The aircraft's battery drops in from above, and this piece holds the fixed half of its connector and the thread for its hold-down screw. Datum: the top of the equipment tray, on the centreline, x to the left and y aft. The XT90 socket body, 21 × 10 mm and 20.5 mm long, stands upright at x 10, y 11, with its mating face 22.5 mm up. Its two heavy leads leave aft from the bottom. The battery lid brings down an 11 mm boss at x −12, y 11, to the same height, with an M4 thumb screw through it. The tray, 1.5 mm thick, has 3.4 mm holes at x ±26, y 11. There is room from y −2 to y 22. When the aircraft bounces on landing, the battery may pull up with 110 N. Crews change it several times a day. 30 a year.

The dock has to hold a socket and a thread at one exact height above the tray. At 30 a year it is printed from ASA filament, which stands heat in a closed pod.

A base 62 × 16 × 10 mm ties everything together. Two 2.9 mm screws come up through the tray and form their own threads in it, 52 mm apart, one beyond each post. The socket sits in a walled pocket with a 2 mm floor, so the push of plugging in goes straight to the tray. The pocket is 0.2 mm over size for glue. Its aft side is open for the leads, and its walls stop 4 mm below the mating face to leave the plug free.

The second post is 11 mm across, like the boss that lands on it, and 22.5 mm high, so the screw clamps post to post and not through the connector. It takes an M4 insert. Across the printed layers 110 N is about 1.5 MPa.

The part in CadQuery (millimetres):

```python
"""Battery dock."""

import cadquery as cq

GLUE = 0.1
XT90 = (21, 10)  # XT90 connector body
TRAY_Z = -6
TRAY = 1.5
DECK = TRAY_Z + TRAY
MAIN_PLUG_AT, LATCH_AT, DOCK_SCREWS = (10, 11), (-12, 11), [(-26, 11), (26, 11)]
MATE_Z = 18
PILOT = {2.2: 1.7, 2.9: 2.3}  # for screws that form their own thread
FAR = 300

(plug_x, y), (latch_x, _) = MAIN_PLUG_AT, LATCH_AT
length, width = XT90
high = MATE_Z - DECK

dock = (
    cq.Workplane("XY", origin=((DOCK_SCREWS[0][0] + DOCK_SCREWS[1][0]) / 2, y, 0))
    .rect(DOCK_SCREWS[1][0] - DOCK_SCREWS[0][0] + 10, 16)
    .extrude(10)
    .edges("|Z")
    .fillet(3)
)

housing = (
    cq.Workplane("XY", origin=(plug_x, y, 0))
    .rect(length + 4, width + 4)
    .extrude(high - 4)
)
pocket = (
    cq.Workplane("XY", origin=(plug_x, y, 2))
    .rect(length + 2 * GLUE, width + 2 * GLUE)
    .extrude(high - 2)
)
# way of the leads
leads = cq.Workplane("XY", origin=(plug_x, y, 2)).box(
    length - 2, FAR, high - 2, centered=(True, False, False)
)
dock = dock.union(housing).cut(pocket).cut(leads)

latch = cq.Workplane("XY", origin=(latch_x, y, 0)).circle(11 / 2).extrude(high)
latch_hole = cq.Workplane("XY", origin=(latch_x, y, high)).circle(5 / 2).extrude(-10)
dock = dock.union(latch).cut(latch_hole)

screws = cq.Workplane("XY").pushPoints(DOCK_SCREWS).circle(PILOT[2.9] / 2).extrude(12)

result = dock.cut(screws)
```
